Joins one neck of a tubular bumper, which is also the handle, to a pool cleaner's housing. Datum: port axis at the housing's front face, z outward.
- Housing: 3 mm wall; port 40 mm wide and slightly taller, with a flat 20.1 mm above the axis and a 4 mm notch centred 20.2 mm out at 220 degrees. The front falls back slightly toward its top.
- Neck: 34 mm across at z 17, narrowing inward by 0.6 degrees a side. A groove 1.7 mm deep has its square flank at z -19; the neck ends at z -27.5.
- Load: half of a 100 N lift on a bar 70 mm out, taken at its underside, 24.5 mm below the axis. That is 47 N across the axis and 17 N outward, or 3.7 N m at the face.
- A soft boot covers the outside.
- The clip goes in first, then the neck. Both must come out by hand from inside the housing.
- Pool water, sand.
- 30,000 needed yearly.

The moment governs, not the pull. I therefore let a long socket take it from the neck and ask the neck's hooks only to stop sliding. The socket is 39 mm long, with 36 mm of close bore from z -19 to 17 and 0.25 mm of play a side.

Acetal suits it, because four tabs have to spring and recover. Two, above and below, latch behind the housing's wall with about 1.6 mm of overlap. Once the neck is in, they can move inward by little more than its 0.25 mm of play, so they cannot let go under load. That is why the clip goes in first. The clip passes the moment on to the housing's wall through the upper ears and the lower latch, about 41 mm apart. That is 90 N on the latch, and about 100 N with half of the 17 N pull. Its tab is 10 mm wide and 2.4 mm thick at the root, and sees some 30 MPa there even without the neck behind it, about half of acetal's yield.

The two side tabs hook 1.5 mm into the neck's groove on a square face. They run on to z -31, 3.5 mm past the neck, where thumbs can spread them. Four ears of 25 mm radius bear on the housing outside, and a 3.6 mm lug sets the clip's angle in the port. It is injection moulded, with 2 mm slits beside the tabs.

CAD program (build123d, mm):

```python
"""Left bumper clip."""

import functools
import math
from build123d import *

DRAFT = 0.6  # degrees, on hidden moulded walls
SLOPE = math.tan(math.radians(DRAFT))
WALL = 3
SLIT = 2  # beside a tab that springs
LATCH_PLAY = 0.25  # behind a barb, so that it drops in at the worst sizes
NECK_R = 17
NECK_GROOVE = -19
NECK_HOOK = 1.5
NECK_PLAY = 0.25
SOCKET_D, SOCKET_IN, SOCKET_OUT, SOCKET_TAB, SOCKET_EAR_R, SOCKET_EAR_FLAT = 39.6, -22, 17, 10, 25, 21.5
BARB_R, BARB_ROOT, BARB_END, HOOK_ROOT, HOOK_END = 21.7, 11, -11, -4, -31
LUG_AT, LUG_W, LUG_R = 220, 3.6, 22  # clocks each clip in its port


def polar(r, angle):
    return r * math.cos(math.radians(angle)), r * math.sin(math.radians(angle))


def turned(*profile):
    """The body of a profile (r, z) about Z."""
    with BuildPart() as body:
        with BuildSketch(Plane.XZ):
            Polygon(*profile, align=None)
        revolve(axis=Axis.Z)
    return body.part


def peg(d, z0, z1, slope=SLOPE):
    """A round body that is d across at z0 and narrows toward z1."""
    return turned((0, z0), (d / 2, z0), (d / 2 - slope * abs(z1 - z0), z1), (0, z1))


def tapered(*levels):
    """A block through rectangles (z, x0, x1, y0, y1)."""
    return Solid.make_loft([Wire.make_polygon([(x0, y0, z), (x1, y0, z), (x1, y1, z), (x0, y1, z)]) for z, x0, x1, y0, y1 in levels], ruled=True)


def rib(x0, x1, y0, y1, z0, z1, slope=SLOPE):
    """A block that narrows from z0 toward z1."""
    less = slope * abs(z1 - z0)
    return tapered((z0, x0, x1, y0, y1), (z1, x0 + less, x1 - less, y0 + less, y1 - less))


def neck_r(z):
    return NECK_R - SLOPE * (SOCKET_OUT - z)


SOCKET_PART, HOOK_CATCH = 2.5, NECK_GROOVE + 0.05  # the boots draw the necks back against the hooks
SOCKET_CATCHES = ((0, -WALL - LATCH_PLAY - 0.35), (180, -WALL - LATCH_PLAY - 0.05))  # above and below; the housing's front falls back toward its top


def socket_r(z):
    return neck_r(z) + NECK_PLAY


def socket_bore():
    """From the hooks to the mouth."""
    return turned((0, HOOK_CATCH), (socket_r(HOOK_CATCH), HOOK_CATCH), (socket_r(SOCKET_OUT - 1), SOCKET_OUT - 1), (socket_r(SOCKET_OUT) + 0.6, SOCKET_OUT), (0, SOCKET_OUT))


def barb_windows():
    """Above and below, round the tabs that latch in the housing."""
    half = SOCKET_TAB / 2 + SLIT
    return [Rot(0, 0, turn) * Rot(-90, 0, 0) * rib(-half, half, -BARB_ROOT, SLIT - BARB_END, 14, 50, -SLOPE) for turn, catch in SOCKET_CATCHES]


@functools.cache
def make_left_bumper_clip():
    """A long socket takes the bumper's moment. Its upper and lower tabs latch inside the housing, and the neck then backs them so that they cannot let go.
    The two side tabs hook into the neck's groove, and end past the neck, where thumbs can spread them."""
    outer, half, inner, hook = SOCKET_D / 2, SOCKET_TAB / 2, socket_r(HOOK_CATCH), neck_r(NECK_GROOVE) - NECK_HOOK
    with BuildPart() as clip:
        add(turned((0, SOCKET_IN), (outer - 1, SOCKET_IN), (outer - 0.4, SOCKET_IN + 1), (outer, SOCKET_PART), (outer - 0.2, SOCKET_OUT), (0, SOCKET_OUT)))
        with BuildPart():  # four ears bear on the housing
            add(turned((outer - 1, 0.05), (SOCKET_EAR_R, 0.05), (SOCKET_EAR_R, SOCKET_PART), (outer - 1, SOCKET_PART)))
            Box(2 * SOCKET_EAR_FLAT, 60, 20, mode=Mode.INTERSECT)
            Box(2 * half + 7, 60, 20, mode=Mode.SUBTRACT)
            Box(60, 2 * half + 7, 20, mode=Mode.SUBTRACT)
        add([*barb_windows(), rib(-30, 30, -half - SLIT, half + SLIT, HOOK_ROOT, HOOK_END, -SLOPE)], mode=Mode.SUBTRACT)
        for turn, catch in SOCKET_CATCHES:
            tab = turned((hook, BARB_ROOT + 1), (outer - 0.2, BARB_ROOT + 1), (outer - 0.2, catch), (BARB_R, catch), (BARB_R - 0.05, catch - 0.6), (outer - 0.5, BARB_END), (hook, BARB_END))
            add(tab & rib(-half, half, 0, 30, -20, 20, 0), rotation=(0, 0, turn))
        sides = rib(-30, 30, -half, half, HOOK_ROOT, HOOK_END)
        add(turned((hook, HOOK_ROOT), (outer - 0.3, HOOK_ROOT), (inner + 1.9, HOOK_CATCH), (inner + 1.7, HOOK_END), (hook, HOOK_END)) & sides)
        add([socket_bore(), peg(2 * inner, HOOK_CATCH, HOOK_END, -SLOPE)], mode=Mode.SUBTRACT)
        add(turned((inner + 0.5, HOOK_CATCH), (hook, HOOK_CATCH), (hook + 0.05, HOOK_CATCH + 0.7), (inner + 0.5, HOOK_CATCH + 5.5)) & sides)
        with Locations(polar(LUG_R - LUG_W / 2, LUG_AT)):
            add(peg(LUG_W, 0.5, -2.5))
    return clip.part


result = make_left_bumper_clip()
```
